An absolute encoder has to turn exactly four times for each turn of a drive unit's slewing ring. Design the gear on its shaft.

Heights are from the frame plate's upper face. The ring has 100 outside teeth of module 1.5, 20 degrees, with a profile shift of +0.8. Its teeth start 6 mm up and end at 23.5. The axes are 95 mm apart, and the encoder can be moved 0.5 mm either way. The encoder's shaft is 6 mm across with a flat 0.5 mm deep, and ends 11.5 mm up. The vehicle's mounting pad lies 25 mm up, and its floor 30 or more.

The gear carries only the encoder's friction, at up to 220 rpm, in light dust and grease. It must not slip on the shaft, since the heading would then be wrong. 500 a year.

Four turns to one against 100 teeth means 25 teeth. They need no profile shift: the ring's own shift raises the working pressure angle to 21.83 degrees, so the teeth mesh without play at (100 + 25) x 1.5 / 2 x cos 20° / cos 21.83° = 94.90 mm, and the encoder's adjustment covers the rest.

The shaft ends at 11.5 mm while the ring's teeth start at 6, so the teeth sit on top and the hub below. The hub is 16 mm across and 5.5 mm long, and runs 0.5 mm above the plate. This puts 6 mm of tooth width level with the ring's lower edge, plenty for encoder friction. An M3 set screw through the hub bears on the shaft's flat, and medium thread locker keeps it tight, so the gear cannot creep round.

The load does not call for hardening. Plain C45 bar is turned and reamed to 6 mm, and the teeth are hobbed. The hub is much smaller than the teeth's 33.75 mm root circle, so the hob runs out freely at both ends.

CAD program (build123d, mm):

```python
"""Pinion. z = 0 is the hub's lower end, 0.5 mm above the frame plate."""

from math import acos, cos, degrees, pi, radians, sin, tan
from build123d import *

LEAD = 0.5  # lead-in chamfer
PRESSURE_ANGLE = 20
SLEW_M = 1.5
PINION_TEETH = 25
PINION_HUB_D = 16
PINION_HUB_L = 5.5
PINION_W = 6
ENCODER_SHAFT_D = 6
BACKLASH = 0.05


def tip_d(module, teeth, shift=0):
    return module * (teeth + 2 + 2 * shift)


def polar(r, angle):
    return r * cos(radians(angle)), r * sin(radians(angle))


def flank(module, teeth, shift, thin, low, high, steps=5):
    """One involute flank between two radii, as (radius, degrees from the tooth's middle)."""
    alpha = radians(PRESSURE_ANGLE)
    base = module * teeth / 2 * cos(alpha)
    half = (pi / 2 + 2 * shift * tan(alpha) - thin / module) / teeth + tan(alpha) - alpha
    start = max(low, base)
    radii = [start + (high - start) * k / (steps - 1) for k in range(steps)]
    return [(r, degrees(half - tan(acos(base / r)) + acos(base / r))) for r in radii]


def toothed(teeth, side, root):
    """A gear's outline from one flank; a tooth points along +x."""
    with BuildSketch() as sketch:
        with BuildLine():
            for k in range(teeth):
                mid, step = 360 * k / teeth, 360 / teeth
                (foot_r, foot), (tip_r, tip) = side[0], side[-1]
                for hand in (-1, 1):
                    Spline(*[polar(r, mid + hand * a) for r, a in side])
                    if root < foot_r - 1e-6:
                        Line(polar(root, mid + hand * foot), polar(foot_r, mid + hand * foot))
                ThreePointArc(polar(tip_r, mid - tip), polar(tip_r, mid), polar(tip_r, mid + tip))
                ThreePointArc(polar(root, mid + foot), polar(root, mid + step / 2), polar(root, mid + step - foot))
        make_face()
    return sketch.sketch


def spur(module, teeth, shift=0):
    """Outside teeth, drawn a little past the tip so that the turned blank gives the tip."""
    root = module * (teeth / 2 + shift - 1.25)
    return toothed(teeth, flank(module, teeth, shift, BACKLASH, root, tip_d(module, teeth, shift) / 2 + 0.05), root)


def outline(profile):
    """(radius, z) corners of a turned profile given as (diameter, z) or (diameter, z, chamfer)."""
    corners, points = [Vector(p[0] / 2, p[1]) for p in profile], []
    for k, p in enumerate(profile):
        ways = [(corners[(k + s) % len(corners)] - corners[k]).normalized() * p[2] for s in (-1, 1)] if len(p) > 2 else [Vector()]
        points += [((corners[k] + w).X, (corners[k] + w).Y) for w in ways]
    return points


def section(profile):
    """The half section of a turned piece, ready to revolve about z."""
    with BuildSketch(Plane.XZ) as sketch:
        with BuildLine():
            Polyline(*outline(profile), close=True)
        make_face()
    return sketch.sketch


PINION_TIP_D, PINION_H = tip_d(SLEW_M, PINION_TEETH), PINION_HUB_L + PINION_W
PINION = [(ENCODER_SHAFT_D, 0, 0.3), (PINION_HUB_D, 0, LEAD), (PINION_HUB_D, PINION_HUB_L), (PINION_TIP_D, PINION_HUB_L, 0.3), (PINION_TIP_D, PINION_H, 0.3), (ENCODER_SHAFT_D, PINION_H, 0.3)]

with BuildPart() as pinion:
    revolve(section(PINION), Axis.Z)
    extrude(spur(SLEW_M, PINION_TEETH), PINION_H, mode=Mode.INTERSECT)
    with Locations(Location((0, PINION_HUB_D / 2, PINION_HUB_L / 2), (-90, 0, 0))):
        Hole(3 / 2, PINION_HUB_D / 2)

result = pinion.part
```
